A wafer-frame rack is lifted by two folding handles. This part joins the rack's two side plates at the top and carries the handles. Datum: middle of its underside; x front to rear, y across, z up, in mm.
- Side plates: inner faces at y ±132, with clearance holes for M4 at x ±29, z 6. The screws reach 9 beyond the faces.
- Handles: hinge axes along x at y ±30, z 7.5, on 3 mm pins that cover x ±25 to ±53. Legs are 8 thick and fill x ±33.5 to ±49.5. Each handle reaches 57 from its axis and folds flat, outward.
- The next rack stands at z 12; nothing may rise above that.
- Load: 75 N upward at each hinge axis, with no lasting bend.
- Wet cleaning with water and isopropanol.
- Quantity: 500 a year.

Most of this part is one constant section, 264 mm long, so it is sawn from a 6063-T6 extrusion: a tray 108 wide and 12 high, with a 3 mm floor, 4 mm walls and two ribs inside.

The ribs, 9 mm wide, are milled away except for four lugs, 10 long, at the hinges and four bosses, 16 long, at the ends. Each leg then lies between a wall and a lug with 0.5 mm on either side, and its pin is held at both ends. Wall and lug are drilled 3.3 mm in one pass, so their holes line up.

The cut ribs leave lands 0.5 mm high. The cutter stays off the floor, and the folded grips rest on them.

The bosses have 11 mm of M4 thread for the 9 mm of screw. Between the hinges the bending moment is 75 × 102 = 7650 N·mm; over 304 mm³ that gives 25 MPa, far below yield.

The part in build123d (millimetres):

```python
"""Top frame."""

from math import radians, tan
from build123d import *

HEIGHT = 205
RIB_SPAN = 264
THREAD_PITCH = {2.5: 0.45, 3: 0.5, 4: 0.7}
POINT = tan(radians(31))  # height of a 118 degree drill point over its radius
FRAME_X, FRAME_W, FRAME_H, FRAME_WALL, FRAME_FLOOR = 117, 108, 12, 4, 3
FRAME_Z = HEIGHT - FRAME_H
RIB_IN, RIB_OUT, RIB_LAND = 24, 33, 0.5  # two ribs, cut down to a land between lugs and bosses
LUG, BOSS = 10, 16
FRAME_SCREW_OFF = 29
FRAME_SCREW_Z = 199
FRAME_SCREWS = [(FRAME_X + s * FRAME_SCREW_OFF, FRAME_SCREW_Z) for s in (-1, 1)]
FRAME_THREAD = 11
PIVOT_Y = 30
BEARING_BORE = 3.3
PIVOT_CSK = 3.9
HANDLE_T = 8
PIVOT_Z = FRAME_Z + FRAME_FLOOR + RIB_LAND + HANDLE_T / 2
UP = (Align.CENTER, Align.CENTER, Align.MIN)
DOWN = (Align.CENTER, Align.CENTER, Align.MAX)


def drilled(d, depth):
    """A blind hole with its drill point, down from the origin."""
    with BuildPart() as hole:
        with BuildSketch(Plane.XZ):
            Polygon((0, 0), (0, -depth - POINT * d / 2), (d / 2, -depth), (d / 2, 0), align=None)
        revolve(axis=Axis.Z)
    return hole.part


def core_depth(size, thread):
    return thread + 3 * THREAD_PITCH[size]


def tapped(size, thread):
    """A blind tapped hole, down from the origin."""
    with BuildPart() as hole:
        add(drilled(size - THREAD_PITCH[size], core_depth(size, thread)))
        Cylinder(size / 2, thread, align=DOWN)
    return hole.part


def frame_section():
    """Extruded tray: a floor, two walls and two ribs."""
    with BuildSketch() as sketch:
        Rectangle(FRAME_W, FRAME_FLOOR, align=(Align.CENTER, Align.MIN))
        with Locations((0, FRAME_H / 2)):
            with GridLocations(FRAME_W - FRAME_WALL, 0, 2, 1):
                Rectangle(FRAME_WALL, FRAME_H)
            with GridLocations(RIB_IN + RIB_OUT, 0, 2, 1):
                Rectangle(RIB_OUT - RIB_IN, FRAME_H)
        fillet(sketch.vertices(), 0.4)
    return sketch.face()


def rib_gaps():
    """From and to, along the top frame, where its ribs are cut down."""
    near, far, end = PIVOT_Y - LUG / 2, PIVOT_Y + LUG / 2, RIB_SPAN / 2 - BOSS
    return [(-end, -far), (-near, near), (far, end)]


with BuildPart() as frame:
    extrude(Plane.XZ * frame_section(), RIB_SPAN / 2, both=True)
    for start, end in rib_gaps():
        with Locations((0, (start + end) / 2, FRAME_FLOOR + RIB_LAND)):
            Box(2 * RIB_OUT, end - start, FRAME_H, align=UP, mode=Mode.SUBTRACT)
    for side in (-1, 1):
        with Locations(*[Plane((side * FRAME_W / 2, y, PIVOT_Z - FRAME_Z), z_dir=(side, 0, 0)) for y in (-PIVOT_Y, PIVOT_Y)]):
            CounterSinkHole(BEARING_BORE / 2, PIVOT_CSK / 2, FRAME_W / 2 - RIB_IN + 1, counter_sink_angle=90)
        with Locations(*[Plane((x - FRAME_X, side * RIB_SPAN / 2, z - FRAME_Z), z_dir=(0, side, 0)) for x, z in FRAME_SCREWS]):
            add(tapped(4, FRAME_THREAD), mode=Mode.SUBTRACT)

result = frame.part
```
